- Holds the pad side of the thumb in a rehabilitation glove, so that the thumb follows the drive on its back.
- Mates with the thumb's back cover, a channel 20 mm wide inside and 24 mm outside, along two straight edges that meet at the tip. Up to 62 mm of edge is available, measured from the tip.
- Measured from the plane of those edges, the thumb hangs down by about 15 mm at 50 mm from the tip, and less toward it.
- The mouth must let a limp thumb slide in, and must not cut into the crease when the thumb bends.
- As the glove opens, the pocket lifts the thumb with about 1.5 N.
- Skin contact and sweat.
- Yearly need: 20,000.

The pocket has to give as the thumb slides in and then stay snug, which suits 2 mm neoprene with a four-way stretch face. A steel-rule die cuts it flat in one piece, so the only seam is the one that joins it to the back cover, away from the thumb's pad.

A strip 6 mm wide stays flat under the pad. Both sides roll up by 90 degrees at 7 mm inside radius, which gives 20 mm inside, in line with the cover. The edges slope by 18 degrees from the tip. At 50 mm along the seam that makes 50 × tan 18° = 16 mm of depth, enough for the thumb's 15 mm.

The pocket is 54 mm long, with about 57 mm of seam on either side, so it ends before the cover's edge does. Its mouth is hollowed by 3 mm in the middle, which keeps the rim back from the crease. The 1.5 N lift is small for this cloth.

The part in build123d (millimetres):

```python
"""Thumb pocket, drawn upside down: the strip under the pad is on top, its outer face at z = 0, and the sides roll down to the seam.

The tip is at the origin, and the mouth toward -X.
"""

import functools
import math
from build123d import *

CLOTH = 2
THUMB_POCKET = (3, 7, 18, 54)
SCALLOP = 3
SCALLOP_R = 30
TIP_R, CHEEK_R = 2.5, 22  # where a trough's seam leaves its tip


def allowance(bend):
    return math.radians(bend[3]) * (bend[4] + CLOTH / 2)


def bend_line(bend):
    return Pos(bend[0], bend[1]) * Rot(0, 0, bend[2])


def rolled(bend, share=1):
    """Takes the flat to where it lies after that share of the bend."""
    line, width, outer = bend_line(bend), allowance(bend), bend[4] + CLOTH
    return line * Pos(0, -width / 2, -outer) * Rot(-bend[3] * share, 0, 0) * Pos(0, width * (0.5 - share), outer) * line.inverse()


def beyond(*bends):
    return functools.reduce(lambda place, bend: place * rolled(bend), bends, Location())


def roll_from(x, y, heading, angle, radius):
    """The bend that starts at the line through x, y."""
    middle = (Pos(x, y) * Rot(0, 0, heading) * Pos(0, allowance((0, 0, 0, angle, radius)) / 2)).position
    return middle.X, middle.Y, heading, angle, radius


def outline(corners):
    with BuildSketch(mode=Mode.PRIVATE) as flat:
        Polygon(*[corner[:2] for corner in corners], align=None)
        for x, y, radius in corners:
            if radius:
                fillet(flat.vertices().sort_by_distance((x, y, 0))[0], radius)
    face = flat.face()
    return face if face.normal_at().Z > 0 else -face


def roll_zone(flat, bend, steps=8):
    """The curved cloth of one bend: a sector of a tube, trimmed to the pattern's edges."""
    line, width, far = bend_line(bend), allowance(bend), 300
    local = flat.moved(line.inverse())
    marks = [*local.vertices(), *(arc @ (k / 4) for arc in local.edges().filter_by(GeomType.CIRCLE) for k in (1, 2, 3))]
    corners = [round(mark.Y / width + 0.5, 3) for mark in marks if abs(mark.Y) < width / 2 - 0.05]
    shares = sorted({0, 1, *corners, *(k / steps for k in range(steps) if all(abs(k / steps - c) > 0.02 for c in corners))})
    sections = []
    for share in shares:
        y = width * (share - 0.5)
        ends = [v.X for edge in local.intersect(Edge.make_line((-far, y), (far, y))).edges() for v in edge.vertices()]
        frame = [(min(ends), y, 1), (max(ends), y, 1), (max(ends), y, -CLOTH - 1), (min(ends), y, -CLOTH - 1)]
        sections.append(Wire.make_polygon(frame).moved(rolled(bend, share) * line))
    start = Face(Wire.make_polygon([(x, -width / 2, z) for x, z in ((-far, 0), (far, 0), (far, -CLOTH), (-far, -CLOTH))]))
    sector = Solid.revolve(start, bend[3], Axis((0, -width / 2, -bend[4] - CLOTH), (-1, 0, 0))).moved(line)
    return sector.intersect(Solid.make_loft(sections, ruled=True)).solids()


def sewn_shape(corners, chains):
    """The pattern rolled to its sewn shape, its outer face at z = 0."""
    flat = outline(corners)
    side = lambda bend, way: Face.make_rect(800, 400).moved(bend_line(bend) * Pos(0, 200 + way * allowance(bend) / 2))
    panels, zones, base = [], [], flat
    for chain in chains:
        base = base - side(chain[0], -1)
        for k, bend in enumerate(chain):
            panel = flat.intersect(side(bend, 1)).faces()[0]
            for earlier in chain[:k]:
                panel = panel.intersect(side(earlier, 1)).faces()[0]
            panel = panel - side(chain[k + 1], -1) if k + 1 < len(chain) else panel
            panels += [(face, beyond(*chain[: k + 1])) for face in panel.faces()]
            zones += [solid.moved(beyond(*chain[:k])) for solid in roll_zone(flat, bend)]
    with BuildPart() as cloth:
        add([Solid.extrude(face, (0, 0, -CLOTH)).moved(place) for face, place in panels + [(face, Location()) for face in base.faces()]] + zones)
    return cloth.part


def trough(flat, radius, slope, long, heel=None):
    """The pattern of a trough, its tip at the origin. Its far end is a scalloped mouth, or has the corners given."""
    middle, rise = radius + CLOTH / 2, math.tan(math.radians(slope))
    seam = [(0, flat + middle / 4, TIP_R), (-radius / 3 / rise, flat + 0.95 * middle, CHEEK_R), (-long, flat + math.pi / 2 * middle + long * rise - radius, 0)]
    corners = seam + (heel or [(SCALLOP - long, 0, SCALLOP_R)]) + [(x, -y, r) for x, y, r in seam[::-1]]
    return corners, [[roll_from(0, flat, 0, 90, radius)], [roll_from(0, -flat, 180, 90, radius)]]


result = sewn_shape(*trough(*THUMB_POCKET))
```
